Under a corner of a robot's pentagonal base ring this part carries a leg, 10 a year; the datum is the ring's axis in its underside, x toward the corner. The ring's beams are 11 mm square, their outer faces meet at x = 127.6 at 108 degrees, and two pockets, 8.5 mm wide, run through them along x at y = ±24, from z = 2.75 to 8.25. The leg's upright tab, 18 mm wide and 10 thick, clamps outward against a face at x = 91.9 with an M4 x 20 screw, driven from outside at z = -4 into a 5 mm nut that sits 3.5 mm inside the tab; the leg's shoulder, 8 mm wide, bears upward at z = -11, and the foot, at x = 236, lands with 10 N.

The foot's load tips the leg upward, so the bracket must grip the ring from above and below. Two forks do this. Their lower prongs lie under the beams, and their upper ones, 8 mm wide and 4.75 mm high, slide outward into the pockets. Epoxy takes up the play, and slots in the plate let a cable tie back it up. The prongs end flush with the ring's outer faces.

The plate is 56 mm wide and 11 mm thick, which puts its underside at the height where the shoulder bears. An 18.5 mm notch takes the tab. The wall in front of it is 9 mm: with 3.5 mm of tab and the 5 mm nut that uses 17.5 mm of the 20 mm screw. The head sits in an 8.5 mm counterbore.

I print it in PLA, flat on its plate, so that the forks bend along the layers. Only the upper prongs need supports.

The model, in build123d:

```python
"""Corner bracket. A plate under the bottom ring, whose two forks slide outward into the ring at a corner."""

import math
from build123d import *

def tan(degrees):
    return math.tan(math.radians(degrees))


SIDES = 5
STEP = 360 / SIDES
EDGE = 150
BEAM = 11
SLOT = 5.5
RAIL = (BEAM - SLOT) / 2
APOTHEM = EDGE / 2 / tan(STEP / 2)
FIT = 0.25
LEAD = 0.5  # lead-in chamfers
BOLT_HOLE = 4.5  # ISO 273 clearance for M4
WALL, HEAD_ROOM = 9, 8.5  # what a limb's tab is screwed against, and the counterbore for an ISO 7380 M4 head
BODY_L = 38
TAB_Z = 30
TAB_W = 18
TAB_T = 10
TAB_X = TAB_T - BODY_L  # its clamped face
SHOULDER_Z = 23
PLATE_T, PLATE_W, PLATE_BACK, PLATE_FRONT = 11, 56, 73, 103
PRONG_W, CROSSBAR = 8, 17
PRONG_Y = (PLATE_W - PRONG_W) / 2
LARGE_TIE = (3.6, 1.2)
BRACKET_TIE_AT = 36
BRACKET_TIE_BACK = 88
REAR_PITCH = -8  # tilt of the robot's rear legs, outer end up; this leg's x is worked out from theirs
REAR_BOLT_AT, REAR_BOLT_Z, FRONT_INSET = 98, 6.8, 10
BOLT = Pos(TAB_X, 0, TAB_Z)
REAR_MOUNT = Pos(REAR_BOLT_AT, 0, REAR_BOLT_Z) * Rot(0, REAR_PITCH, 0) * BOLT.inverse()
FRONT_MOUNT = Pos(REAR_MOUNT.position.X - FRONT_INSET, 0, -PLATE_T - SHOULDER_Z)
ON_FLOOR = (Align.CENTER, Align.CENTER, Align.MIN)
FROM_X = (Align.MIN, Align.CENTER, Align.CENTER)
FROM_X_ON_FLOOR = (Align.MIN, Align.CENTER, Align.MIN)


def tab_room():
    """What a limb's tab, its buttress and its screw take out of the piece that carries them; the origin is on the screw, in the clamped face."""
    back, low, lead = -TAB_T - 2 * FIT, SHOULDER_Z - TAB_Z, 2 * LEAD
    with BuildPart() as room:
        with BuildSketch(Plane.XZ):
            Polygon((0, 2 * BEAM), (back, 2 * BEAM), (back, low + lead), (back - lead, low), (back - lead, low - BEAM), (2 * WALL, low - BEAM),
                    (2 * WALL, low), (lead, low), (0, low + lead), align=None)
        extrude(amount=TAB_W / 2 + FIT, both=True)
        Cylinder(BOLT_HOLE / 2, 3 * WALL, rotation=(0, 90, 0))
        with Locations((WALL, 0, 0)):
            Cylinder(HEAD_ROOM / 2, WALL, rotation=(0, 90, 0), align=ON_FLOOR)
    return room.part


bolt, room = FRONT_MOUNT * BOLT, tab_room()
prong_low, prong_high = RAIL + 2 * FIT, BEAM - RAIL - FIT
edges = [Rot(0, 0, way * STEP / 2) for way in (1, -1)]
ring_insides = [edge * Pos(APOTHEM - BEAM - FIT, 0, 0) for edge in edges]
with BuildPart() as bracket:
    with BuildSketch(Plane.XY.offset(-PLATE_T)):
        with Locations((PLATE_BACK, 0)):
            Rectangle(PLATE_FRONT - PLATE_BACK, PLATE_W, align=(Align.MIN, Align.CENTER))
    extrude(amount=PLATE_T)
    with Locations((PLATE_FRONT - CROSSBAR, 0, 0)):
        Box(CROSSBAR, PLATE_W, prong_high, align=FROM_X_ON_FLOOR)
    with Locations(*ring_insides):
        Box(2 * BEAM, 2 * EDGE, BEAM, align=FROM_X_ON_FLOOR, mode=Mode.SUBTRACT)
    with Locations(*[(bolt.position.X, y, -PLATE_T) for y in (PRONG_Y, -PRONG_Y)]):
        Box(APOTHEM, PRONG_W, PLATE_T + prong_high, align=FROM_X_ON_FLOOR)
    with Locations(*[edge * Pos(APOTHEM, 0, 0) for edge in edges]):
        Box(EDGE, 2 * EDGE, EDGE, align=FROM_X, mode=Mode.SUBTRACT)
    with Locations(*ring_insides):
        Box(2 * BEAM, 2 * EDGE, prong_low, align=FROM_X_ON_FLOOR, mode=Mode.SUBTRACT)
    # slot for the limb's tab; its screw is driven from outside, under the ring's corner
    with Locations(bolt):
        add(room, mode=Mode.SUBTRACT)
    # a slot for a tie behind each rail
    for way, edge in zip((1, -1), edges):
        with Locations(edge * Pos(BRACKET_TIE_BACK - LARGE_TIE[1], -way * BRACKET_TIE_AT, 0)):
            Box(2 * LARGE_TIE[1], LARGE_TIE[0] + 1, 4 * PLATE_T, mode=Mode.SUBTRACT)

result = bracket.part
```
